An upright electric motor stands outdoors with its cooling fan at the top. Rain must not fall into the fan's cowl, and the fan must still draw its air there.

Datum: the cowl's top face, on the motor's axis.
- Cowl: 340 mm in diameter.
- A post of 60 mm diameter rises from the middle to 110 mm above the cowl, with an M12 thread in its end.
- Nothing stands close above the cowl. Beside it, a terminal box begins 190 mm from the axis and ends 30 mm below the datum.
- The cover has to come off quickly for cleaning the fan.
- Vibration from the motor; salt air; now and then a knock from a hose or a hand.
- Two a year.

A round dome sheds water all round and has no seams to rust. At two a year a press tool is out of the question, but spinning needs only a simple former. I use 1.5 mm DC01, a soft sheet that spins well, and paint it.

The rim is 393 mm across, about 26 mm beyond the cowl on every side. The dome hangs 116 mm below the post's end, so the rim hangs over 5 mm below the cowl's top and 24 mm above the terminal box. Air enters through the gap of about 23 mm between dome and cowl, and rain would have to blow upward to follow it. Under a shallower dome, with its rim 15 mm above the cowl and 20 mm outside it, rain that slants more than about 52° from plumb would blow in over the cowl's edge.

The wall stops about 10° short of upright, so the dome slips off its former.

A flat crown of 120 mm diameter sits squarely on the post. One M12 bolt through a 13.5 mm hole holds it, and one spanner takes it off. It clamps only thin painted sheet, and vibration would loosen it, so its thread gets medium threadlocker each time it is fitted.

The part in FreeCAD (millimetres):

```python
"""Canopy. z = 0 is the post's end, 110 above the cowl, and z points down."""

import math
import FreeCAD as App
import Part
from FreeCAD import Vector

CLEAR = {3: 3.4, 5: 5.5, 6: 6.6, 8: 9, 10: 11, 12: 13.5, 14: 15.5, 16: 17.5, 20: 22, 24: 26}
CANOPY_T, CANOPY_R, CANOPY_HIGH, CANOPY_FLAT = 1.5, 197, 140, 60  # the rim hangs below the cowl's top, to keep out slanting rain


def canopy_profile(grow=0):
    """The canopy's inner face, from its flat crown down to its rim."""
    return [Vector(CANOPY_FLAT + (CANOPY_R - CANOPY_FLAT + grow) * math.sin(math.radians(a)), 0,
                   CANOPY_HIGH - (CANOPY_HIGH + grow) * math.cos(math.radians(a)))
            for a in range(0, 81, 5)]


def spline(points):
    curve = Part.BSplineCurve()
    curve.interpolate(points)
    return curve.toShape()


inner, outer = canopy_profile(), canopy_profile(CANOPY_T)
crown = Part.makePolygon([inner[0], Vector(CLEAR[12] / 2, 0, 0), Vector(CLEAR[12] / 2, 0, -CANOPY_T), outer[0]])
rim = Part.makeLine(outer[-1], inner[-1])
profile = Part.Wire(crown.Edges + [spline(outer), rim, spline(inner)])

result = Part.Face(profile).revolve(Vector(0, 0, 0), Vector(0, 0, 1), 360)
Part.show(result)
```
